This housing holds the worm of a slew drive that turns a mast-gripping head. Its datum is the middle of the worm's axis. The worm is 85 mm over its threads and goes in endwise; it runs in two taper roller bearings, 100 mm outside and 27.25 mm wide, whose outer faces stand 181 mm from the middle. Covers with a 100 mm spigot, 5 mm long, and a 1 mm shim close both ends and take the worm's thrust, 97 kN at peak. The housing joins a ring of 490 mm outside diameter, whose axis crosses at right angles 243.3 mm away; the worm meets its wheel through a window there. Grease must reach the threads. Twenty a year, outdoors.

It is a thick tube, so I turn it from S355 hollow bar: 168 mm outside and 374 mm long, which puts the end faces 187 mm from the middle, just where shim and spigot need them. The 88.9 mm bore lets the 85 mm worm through. Each end opens to 100 mm for 35.25 mm, so 2 mm stays free behind each bearing.

A saddle of 245.1 mm radius is milled into one side to fit the ring. It opens the bore in the middle, where worm and wheel meet, and runs out before the end faces, which stay whole. Near the inner ends of the bearing seats it leaves little wall, and the welded ring backs it there. Welding would pull the seats out of line, so they are bored afterwards.

Fourteen M10 threads in each end take the thrust: 97,000 / (14 × 58) = 119 MPa in the screws. Two places next to the saddle stay empty. A grease nipple's thread sits opposite the saddle, over the worm.

CAD program (FreeCAD, mm):

```python
"""Worm barrel. Along z, with its saddle for the housing ring toward +x."""

import math
import FreeCAD as App
import Part
from FreeCAD import Vector

WELD_GAP = 0.2
G14, G38, G12, G34 = 13.157, 16.662, 20.955, 26.441
PITCH = {3: 0.5, 5: 0.8, 6: 1, 8: 1.25, 10: 1.5, 12: 1.75, 16: 2, 20: 2.5, G14: 1.337, G38: 1.337, G12: 1.814, G34: 1.814}
TAP_DRILL = {3: 2.5, 5: 4.2, 6: 5, 8: 6.8, 10: 8.5, 12: 10.2, 16: 14, 20: 17.5, G14: 11.8, G38: 15, G12: 19, G34: 24.5}
GREASE_WAY = 9
NIPPLE_DEPTH = 9
MODULE = 6
TEETH = 68
STARTS = 2
WORM_D = 73
HELIX = math.degrees(math.asin(STARTS * MODULE / WORM_D))
WHEEL_R = TEETH * MODULE / math.cos(math.radians(HELIX)) / 2
WORM_Z = WHEEL_R + WORM_D / 2
HOUSING_D = 490
SPOT_D = 18
BARREL_D = 168
BARREL_BORE = 88.9
BARREL_L = 374
WORM_CAP_SPIGOT = 5
WORM_CAP_R = 70
SHIM_T = 1  # chosen at the bench to leave the taper bearings 0.05 of end play
BEARING_OD = 100
BEARING_T = 27.25
BEARING_X = BARREL_L / 2 - WORM_CAP_SPIGOT - SHIM_T
BEARING_SEAT = BEARING_X - BEARING_T - 2


def polar(radius, angle, centre=(0, 0)):
    return centre[0] + radius * math.cos(math.radians(angle)), centre[1] + radius * math.sin(math.radians(angle))


def ring_of(radius, count, start=0):
    return [polar(radius, start + 360 * k / count) for k in range(count)]


def drilled(*steps, point=140):
    """What drills of (diameter, depth) take out below z = 0, the last with its point."""
    points, top = [(0, 0)], 0
    for d, depth in steps:
        points += [(d / 2, -top), (d / 2, -depth)]
        top = depth
    points.append((0, -top - steps[-1][0] / 2 / math.tan(math.radians(point / 2))))
    return turned(*points)


def tapped(d, depth):
    return drilled((d, depth), (TAP_DRILL[d], depth + 3 * PITCH[d]))


def turned(*corners):
    """A piece turned about z from its half section (r, z)."""
    points = [Vector(r, 0, z) for r, z in corners]
    face = Part.Face(Part.makePolygon(points + points[:1]))
    return face.revolve(Vector(0, 0, 0), Vector(0, 0, 1), 360)


BARREL_NIPPLE = App.Placement(Vector(1 - BARREL_D / 2, 0, 0), App.Rotation(Vector(0, 1, 0), -90))  # over the thread
WORM_CAP_SCREWS = ring_of(WORM_CAP_R, 16, 11.25)[1:-1]  # none where the saddle thins the wall

end, seat = BARREL_L / 2, BEARING_SEAT
half = [
    (BARREL_BORE / 2, seat),
    (BEARING_OD / 2, seat),
    (BEARING_OD / 2, end - 0.5),
    (BEARING_OD / 2 + 0.5, end),
    (BARREL_D / 2 - 1, end),
    (BARREL_D / 2, end - 1),
]
barrel = turned(*half, *((r, -z) for r, z in half[::-1]))

saddle = Part.makeCylinder((HOUSING_D + WELD_GAP) / 2, 2 * BARREL_D, Vector(WORM_Z, -BARREL_D, 0), Vector(0, 1, 0))
barrel = barrel.cut(saddle)

holes = []
for flip in (0, 180):
    face_end = App.Placement(Vector(0, 0, 0), App.Rotation(Vector(1, 0, 0), flip))
    for x, y in WORM_CAP_SCREWS:
        place = face_end * App.Placement(Vector(x, y, end), App.Rotation())
        holes.append(tapped(10, 13).transformed(place.toMatrix()))

nipple = drilled((SPOT_D, 1), (10, 1 + NIPPLE_DEPTH), (GREASE_WAY, BARREL_D / 2))
place = BARREL_NIPPLE * App.Placement(Vector(0, 0, 1), App.Rotation())
holes.append(nipple.transformed(place.toMatrix()))

result = barrel.cut(holes).removeSplitter()
Part.show(result)
```
